- The end of a robot finger, behind a rubber pad. It can be changed when damaged.
- Datum: the gripping-side edge of the finger's end face, at mid-width. x runs across, y away from the object, z toward the tip.
- The finger's end face is 28 mm wide and 17 mm deep, with two M3 threads at x = ±7.5, y = 9.5.
- The pad, 23 mm long and 20 mm wide, is bonded on in the plane y = 0, its middle at z = 12.
- The grip presses with up to 120 N, at worst at the pad's end.
- The end should be slim, to get behind things that stand close together.
- 150 a year.

Weight at the end of a finger costs grip and speed, so the tip is aluminium, milled from a block.

Its foot covers the finger's 28 × 17 mm end face. From 4 mm up, the back slopes toward the pad and the flanks draw in. At z = 24 only 20 × 5 mm is left, just enough to back the whole pad.

Two M3 screws run lengthwise. Their heads sit in 6.5 mm wells on 4 mm of metal, and the wells come out on the sloping back, clear of the pad. They are drilled while the block is still square, because a drill would wander on the slope.

120 N at the end makes 120 × 24 = 2,880 N mm. The tip levers on the foot's back edge, 7.5 mm from the screws, so each screw holds 192 N, which is little for an M3.

The model, in CadQuery:

```python
"""Fingertip. The origin is the finger's last pivot: the brief's datum lies at y = -8, z = 14 here."""

import cadquery as cq

DISTAL = 38
PAD_FACE = 11
PAD_RUBBER = 3
WEB_FACE = 5
TIP_Z = 14
CLEARANCE = {2.5: 2.9, 3: 3.4, 4: 4.5, 5: 5.5, 6: 6.6, 8: 9, 10: 11}
CAP_HEAD = {2.5: 4.5, 3: 5.5, 4: 7, 5: 8.5, 6: 10, 8: 13, 10: 16}

WEB = (-PAD_FACE + PAD_RUBBER, -WEB_FACE)


def tip_screws():
    return [(side * 7.5, 1.5) for side in (-1, 1)]


side_view = (
    cq.Workplane("YZ")
    .polyline([(WEB[0], TIP_Z), (9, TIP_Z), (9, TIP_Z + 4), (-3, DISTAL), (WEB[0], DISTAL)])
    .close()
    .extrude(14, both=True)
    .edges(cq.selectors.NearestToPointSelector((0, 9, TIP_Z + 4)))
    .fillet(2)
    .edges(cq.selectors.NearestToPointSelector((0, -3, DISTAL)))
    .fillet(2)
)

front_view = (
    cq.Workplane("XZ")
    .polyline([(-14, TIP_Z), (14, TIP_Z), (14, TIP_Z + 4), (10, DISTAL), (-10, DISTAL), (-14, TIP_Z + 4)])
    .close()
    .extrude(10, both=True)
    .edges("|Y and >Z")
    .fillet(2)
)

tip = (
    side_view.intersect(front_view)
    .copyWorkplane(cq.Workplane("XY", origin=(0, 0, DISTAL)))
    .pushPoints(tip_screws())
    .cboreHole(CLEARANCE[3], CAP_HEAD[3] + 1, DISTAL - TIP_Z - 4)
)

result = tip
```
